Design the button by which a wearer switches off an electric hand. It moves a small slide switch that sits on a circuit board inside the hand's round base.

Depths run inward from the flat outer face of the base; heights from the board's top.
- The wall is 2 mm thick. Its window is 8.8 mm wide and reaches from -1.5 to 3.7 mm in height. A recess outside it is 7 mm high, from -2.5 to 4.5.
- Switch lever: 2 mm wide, at heights 1.1 to 2.6, its tip at depth 2.45. Travel 2 mm sideways, detent 4.5 N.
- Board: 1.2 mm thick, front edge at depth 2.3. It has a slot 11.5 mm long between depths 3.5 and 5.5.
- The button goes in from outside first; the board then comes up from below.
- It must stay in without screws or glue, cover the window at both ends of travel, and stand out less than 4 mm.

The order of assembly settles the shape. The button enters through the window, and the board that follows from below can lock it in.

A stem 6.3 mm wide passes the wall. A 2.3 mm slot splits its end into a fork, which takes the switch lever with 0.3 mm of play. A groove across the underside leaves two feet 1.4 mm thick. As the board rises, its front bar enters the groove and the feet drop into its slot, so the button can't be pulled out. With 0.15 mm of play on each side, a lever further off centre than that would catch on a sharp-edged foot as the board rises. A 0.6 mm chamfer on the lower inner edge of each foot therefore leads it into the fork from up to 0.75 mm off centre.

Outside, a plate of 17 × 6 mm covers the 8.8 mm window with about 3 mm to spare on each side at either end of travel. It is 3.3 mm thick, with a 0.5 mm chamfer for the finger. It is printed in nylon powder, PA12, which forms plate, fork and groove in one step.

The part in CadQuery (millimetres):

```python
"""Switch slider. Origin: the middle of the face that glides on the base, 0.2 mm outside the base's flat face and 1 mm above the board's top; Y runs inward, Z up. The board, which goes in after it, brings the lever into its fork and a bar into its groove."""

import cadquery as cq

GAP = 0.3  # beside printed faces
ROOM_FRONT = -18.5
SLIDER_L, SLIDER_H, SLIDER_T, SLIDER_Z, SLIDER_FLAT = 17, 6, 3.3, 20, -20.5
SLIDER_STEM = (6.3, 5.4, 4.6)
SLIDER_STEM_Z = 20.1
BOARD_T = 1.2
BOARD_Z = 17.8
BOARD_LATCH, BOARD_LATCH_Y = (11.5, 2), -16  # the slider's feet run in this slot, which keeps it in the base
SWITCH_LEVER = (2, 4, 1.5)
BOARD_TOP = BOARD_Z + BOARD_T
SLIDER_Y = SLIDER_FLAT - 0.2

bar = (ROOM_FRONT - SLIDER_Y, BOARD_LATCH_Y - BOARD_LATCH[1] / 2 + GAP - SLIDER_Y)
bar_top = BOARD_TOP + GAP - SLIDER_Z

stem = (
    cq.Workplane("XY")
    .box(*SLIDER_STEM, centered=(True, False, True))
    .translate((0, 0, SLIDER_STEM_Z - SLIDER_Z))
)
fork = (
    cq.Workplane("XY")
    .box(SWITCH_LEVER[0] + GAP, 10, 10, centered=(True, False, True))
    .translate((0, bar[0], bar_top))
)
groove = (
    cq.Workplane("XY")
    .box(10, bar[1] - bar[0], 5, centered=(True, False, False))
    .translate((0, bar[0], bar_top - 5))
)

slider = (
    cq.Workplane("XY")
    .box(SLIDER_L, SLIDER_T, SLIDER_H)
    .translate((0, -SLIDER_T / 2, 0))
    .faces("<Y")
    .edges()
    .chamfer(0.5)
    .union(stem)
    .cut(fork)
    .cut(groove)
)

# the lower inner edge of each foot: leads the lever in
foot_x = (SWITCH_LEVER[0] + GAP) / 2
foot_z = SLIDER_STEM_Z - SLIDER_Z - SLIDER_STEM[2] / 2
slider = slider.edges(
    cq.selectors.BoxSelector(
        (-foot_x - 0.1, bar[1] - 0.1, foot_z - 0.1),
        (foot_x + 0.1, SLIDER_STEM[1] + 0.1, foot_z + 0.1),
        boundingbox=True,
    )
).chamfer(0.6)

result = slider
```
